If a sewer crawler dies in the pipe, it is dragged out by its cable. This piece ties the cable's swivel to the crawler's back.

Datum: the swivel's pin axis; distances aft and up.
- Mounting face 37 mm ahead of the axis, with four M5 threads at 11 mm to each side and 9.5 mm above and below it.
- Swivel: two lugs, 33.4 mm across outside, each on a 12 mm shoulder screw in a flanged bush 12 x 14 x 9 with a 1 mm flange. With the swivel level, the lugs reach 18 mm ahead of the axis and 12 mm above and below it.
- Beyond 22 mm from the axis the swivel widens to 38 mm. It swings from level to straight up.
- A 6 mm stop pin, 50 mm long, 15 mm aft and 15 mm below the axis, ends the swing both ways.
- Pull: 2,200 N straight aft.
- Always wet, often knocked. 150 a year.

Dragging puts 1,100 N on each side of the swivel, so the piece is a plain U: a 9 mm base and two 8 mm ears, 36 mm apart, milled from one block of 303 stainless. There are no welds to crack or rust.

The ears pull 11 mm outboard of the screws and bend the base with 12.1 N m. Through the countersinks, counting only the 14 mm of height between and beside the heads, that is 12,100 / 189 = 64 MPa, well under yield. The four M5 heads are sunk flush, because the swivel swings 6 mm behind them.

Both 14 mm bush holes are bored in one pass and so stay in line. The stop pin's hole is 0.02 mm under size and holds it by a press fit.

The ears reach 21 mm aft. Their upper corners are rounded by 16 mm and so stay within 21 mm of the axis, which lets the swivel's wide part pass at 22 mm on its way up.

The model, in build123d:

```python
"""Tail fork."""

import math
from collections import namedtuple
from functools import cache
from build123d import *

CLEARANCE = {1.6: 1.8, 2: 2.4, 2.5: 2.9, 3: 3.4, 4: 4.5, 5: 5.5, 6: 6.6}  # ISO 273
SUNK_HEAD = 2.24
SUNK_BELOW = 0.15
PRESS = 0.02
X, Y, Z = Vector(1, 0, 0), Vector(0, 1, 0), Vector(0, 0, 1)
TAIL_Y = 247
TAIL_AT, TAIL_BASE, TAIL_EAR, TAIL_Z, TAIL_REACH = (284, 52), 9, (18, 26), (-21, 16), 21
LUG_H = 12
STOP_PIN = (6, 50)
TAIL_BUSH = (12, 14, 9, 20, 1)
TAIL_SCREWS = [(x, z) for x in (-11, 11) for z in (-9.5, 9.5)]
STOP_AT = LUG_H + STOP_PIN[0] / 2
Round = namedtuple("Round", "size")
Bevel = namedtuple("Bevel", "size")
CUT = Mode.SUBTRACT


def spot(at, out, x_dir=None):
    """A place whose z points out of the metal."""
    return Plane(origin=at, z_dir=out, x_dir=x_dir).location


def outline(points, plane=Plane.XY):
    """A face through (u, v) points; a Round or Bevel after the two numbers breaks that corner."""
    corners, path = [Vector(*p[:2]) for p in points], []
    for before, corner, after, point in zip(corners[-1:] + corners, corners, corners[1:] + corners[:1], points):
        a, b = (before - corner).normalized(), (after - corner).normalized()
        half = math.radians(a.get_angle(b)) / 2
        if len(point) == 2:
            path.append([corner])
        elif isinstance(point[2], Bevel):
            path.append([corner + a * point[2].size, corner + b * point[2].size])
        else:
            back, rise = point[2].size / math.tan(half), point[2].size * (1 / math.sin(half) - 1)
            path.append([corner + a * back, corner + (a + b).normalized() * rise, corner + b * back])
    with BuildSketch(plane) as sketch:
        with BuildLine():
            for here, following in zip(path, path[1:] + path[:1]):
                if len(here) > 1:
                    Line(*here) if len(here) == 2 else ThreePointArc(*here)
                if (here[-1] - following[0]).length > 1e-6:
                    Line(here[-1], following[0])
        make_face()
    return sketch.sketch


def prism(axis, start, end, points, mode=Mode.ADD):
    """Extrudes an outline along X (points y, z), Y (x, z) or Z (x, y)."""
    plane = Plane.YZ if axis == X else Plane.XZ if axis == Y else Plane.XY
    extrude(outline(points, plane.offset(start * plane.z_dir.dot(axis))), end - start, dir=axis, mode=mode)


def turn(points, mode=Mode.ADD):
    """Revolves (diameter, z) points about Z."""
    revolve(outline([(p[0] / 2, *p[1:]) for p in points], Plane.XZ), Axis.Z, mode=mode)


@cache
def turned(*points):
    with BuildPart() as body:
        turn(points)
    return body.part


def put(body, places, mode=Mode.ADD):
    with Locations(*places):
        add(body, mode=mode)


def bore(places, *steps, over=0, lead=0):
    """A stepped hole with flat floors: (diameter, depth), widest first."""
    points, top = [(0, over)], over
    for d, depth in steps:
        points += [(d, -top if top != over else over), (d, -depth)]
        top = depth
    if lead:
        points[1:2] = [(steps[0][0] + 2 * lead, 0), (steps[0][0], -lead)]
    put(turned(*points, (0, -top)), places, CUT)


def countersunk(places, size, depth, head=SUNK_HEAD):
    mouth, d = head * size + 2 * SUNK_BELOW, CLEARANCE[size]
    put(turned((0, 0), (mouth, 0), (d, (d - mouth) / 2), (d, -depth), (0, -depth)), places, CUT)


def outward(side, x, y, z=0):
    """On the body, looking out of that side, with its own x toward the tail."""
    return spot((side * x, y, z), X * side, Y)


TAIL_FACE = TAIL_Y - TAIL_AT[0]

inner, outer = TAIL_EAR
with BuildPart() as fork:
    prism(X, -outer, outer, [(TAIL_FACE, TAIL_Z[0]), (TAIL_REACH, TAIL_Z[0], Round(5)), (TAIL_REACH, TAIL_Z[1], Round(16)), (TAIL_FACE, TAIL_Z[1])])
    prism(Z, *TAIL_Z, [(-inner, TAIL_FACE + TAIL_BASE), (inner, TAIL_FACE + TAIL_BASE), (inner, TAIL_REACH), (-inner, TAIL_REACH)], CUT)
    countersunk([spot((x, TAIL_FACE + TAIL_BASE, z), Y) for x, z in TAIL_SCREWS], 5, TAIL_BASE)
    bore([outward(1, outer, 0)], (TAIL_BUSH[1], 2 * outer))
    bore([outward(1, outer, STOP_AT, -STOP_AT)], (STOP_PIN[0] - PRESS, 2 * outer), lead=0.3)

result = fork.part
```
